- Seats one end of a quartz tube that shields a hot ultraviolet flash lamp, so that glass never touches metal.
- Tube: 108 mm outside, 102 mm inside, 230.5 mm long, 500 g.
- It stands between two flat metal faces held 234.5 mm apart by stainless steel rods. One of these parts goes at each end.
- Each face has a central spigot, 101 mm in diameter and 5 mm high, that enters the tube.
- The rods' inner sides touch a circle of 110 mm.
- The rods may warm by 60 K while the quartz hardly grows.
- Warm air and stray ultraviolet light. The tube comes out at every lamp change.
- 300 a year.

Quartz breaks at hard spots, so the seat must be soft, take heat and ultraviolet light, and keep pressing as the gap changes. Closed-cell silicone sponge does all three, and a flat ring can be cut from sheet with a simple knife.

The tube leaves 234.5 − 230.5 = 4 mm, or 2 mm at each end. A ring 3 mm thick is thus squeezed by a third. When the rods warm by 60 K they grow about 0.24 mm; two rings with 1 mm of squeeze each follow that easily, and they also absorb the scatter in the tube's cut length.

The bore is 101.2 mm. The spigot measures 101 mm, and 101.5 mm with the tape described below, so the sponge stretches over it by 0.3 mm and the ring centres itself. The outside is 109 mm: 0.5 mm beyond the glass all round, yet inside the rods' 110 mm circle. The tube's whole 3 mm wall rests on sponge.

The ring doesn't centre the glass, though. Squeezed to 2 mm, it leaves 5 − 2 = 3 mm of the spigot inside the tube, with only 0.5 mm of room all round, so on a bare spigot a tube that is set off centre would touch metal. The designer of the two faces is therefore asked to wrap each spigot once in self-adhesive PTFE tape, 4 mm wide and 0.25 mm thick with its silicone adhesive, from the face up and with its ends butted. PTFE is soft, and takes heat and ultraviolet light. The spigot's last 1 mm stays bare, but lies 0.25 mm behind the tape's surface, out of the seated glass's reach. While tube and spigot are brought together or parted, the glass can still brush that bare end, so this is done slowly and straight.

The taped spigot measures 101 + 2 × 0.25 = 101.5 mm. Even one of aluminium grows by only 0.14 mm when it warms by 60 K, so it stays free in the tube's 102 mm. That leaves 102 − 101.5 − 0.14 = 0.36 mm. Drawn quartz tube of this size can vary by more, and a tight one could crack as the spigot warms, so the tube must be ordered with a bore of at least 101.7 mm. With a bore of 102 mm the tube can stray by 0.25 mm at most, and then it meets tape: it stays 1 − 0.25 = 0.75 mm clear of the rods, and its whole wall still rests on sponge. Nobody has to centre it by eye at a lamp change; tape that has worn or lifted is renewed then.

The model, in CadQuery:

```python
"""Guard cushion."""

import cadquery as cq

SPONGE_T = 3
GUARD_D, GUARD_WALL = 108, 3
GUARD_SPIGOT = GUARD_D - 2 * GUARD_WALL - 1  # 0.5 of room all round the quartz; PTFE tape on the spigot fills half of it, and the ring stretches over the tape

result = (
    cq.Workplane("XY")
    .circle((GUARD_D + 1) / 2)
    .circle((GUARD_SPIGOT + 0.2) / 2)
    .extrude(SPONGE_T)
)
```
